Two identical lugs, one above the other, form the fork for a swinging arm that lifts a tire's lower bead. Design the lug. Datum: the column's axis.

- It is welded to a plate whose outer face is y −64, x −59 to −18.
- Pivot pin: 30 mm, at (−35, −112).
- Two 14 mm stop pegs join both lugs at (−63.4, −74.9) and (0.6, −85.2).
- A locking knob with an M10 thread screws into the upper lug at (−0.9, −148.6).
- A 14 mm hose bundle drops through the lower lug at (32, −84).
- A sheet cover is held by M5 screws at (40, −152) and (40, −118); its inner faces are at x 55 and y −176.

The arm loads each lug with 7 kN horizontally at the pin, in any direction, and 1 kN vertically. We need 3,000 a year.

Sideways load at the pin bends the lug in its own plane, 48 mm from the weld. Only 41 mm of its edge meets the carriage plate, so at 12 mm thick 7,000 × 48 / (12 × 41²/6) = 100 MPa. That suits S355, which also welds without trouble.

One outline serves both positions. It carries the knob's thread, the hose eye and the cover's threads in every lug, so there is a single laser-cut blank and no way to mix them up.

A 28 mm radius leaves 13 mm of metal round the pin. The peg at the outer corner gets its own 13 mm radius, and both peg holes are 14.3 mm for easy assembly before welding. The hose eye is 18 mm, 4 mm over the bundle. The far edges stop 4 mm and 8 mm inside the cover. The pivot bores are reamed in line after welding and masked from the powder coat.

The model, in CadQuery:

```python
"""Disc lug. Drawn about the column's axis. Both bear the cover; the upper one also holds the lock, the lower one guides the hoses."""

from math import cos, radians, sin
import cadquery as cq

RAIL_W = 90
PLATE_T = 10
LINER_T = 2
GIB_T = 6
GIB_GAP = 1
FAR_Y = RAIL_W / 2 + LINER_T  # the insides of the two side plates
NEAR_Y = -FAR_Y - GIB_T - GIB_GAP
LUG_T = 12
LUG_R = 28
TAB_SCREWS = [(40, -152), (40, -118)]
PIN_D = 30
TUBE_D = 48
DISC_PIVOT = (-35, -112)
DISC_ANGLE = 218
DISC_SWING, PEG_D, PEG_X = [-49, 14], 14, (35, 44)  # a peg between the lugs ends the swing on each side
LOCK_R = 50
LOCK_ANGLE = -47
NOTCH_STEP = 7
LOCK_AT = (DISC_PIVOT[0] + LOCK_R * cos(radians(LOCK_ANGLE)), DISC_PIVOT[1] + LOCK_R * sin(radians(LOCK_ANGLE)))
NOTCHES = range(LOCK_ANGLE - DISC_SWING[1], LOCK_ANGLE - DISC_SWING[0] + 1, NOTCH_STEP)
SECTOR = (NOTCHES[0] - 12, NOTCHES[-1] + 12)
PEGS = [(DISC_PIVOT[0] + x * cos(radians(a)) - y * sin(radians(a)),
         DISC_PIVOT[1] + x * sin(radians(a)) + y * cos(radians(a))) for a, x, y in (
    (DISC_ANGLE + DISC_SWING[0], PEG_X[0], -(TUBE_D + PEG_D) / 2), (SECTOR[1] + DISC_SWING[1], PEG_X[1], PEG_D / 2))]
HOSE_EYE, HOSE_EYE_D = (32, -84), 18  # far enough back for the hoses to arch into it

(x, y), side = DISC_PIVOT, NEAR_Y - PLATE_T
lug = (
    cq.Workplane("XY")
    .polyline([(PEGS[0][0], side), PEGS[0], (x, y), (x, y - LUG_R), (-12, -168), (51, -168), (51, side)])
    .close()
    .extrude(LUG_T)
    .union(cq.Workplane("XY").moveTo(x, y).circle(LUG_R).extrude(LUG_T))
    .union(cq.Workplane("XY").moveTo(*PEGS[0]).circle(PEG_D - 1).extrude(LUG_T))
    .cut(cq.Workplane("XY").box(200, 20, LUG_T, centered=(True, False, False)).translate((0, side, 0)))
)
for d, places in ((PIN_D, [DISC_PIVOT]), (PEG_D + 0.3, PEGS), (10, [LOCK_AT]), (HOSE_EYE_D, [HOSE_EYE]), (5, TAB_SCREWS)):
    lug = lug.cut(cq.Workplane("XY").pushPoints(places).circle(d / 2).extrude(LUG_T))

result = lug
```
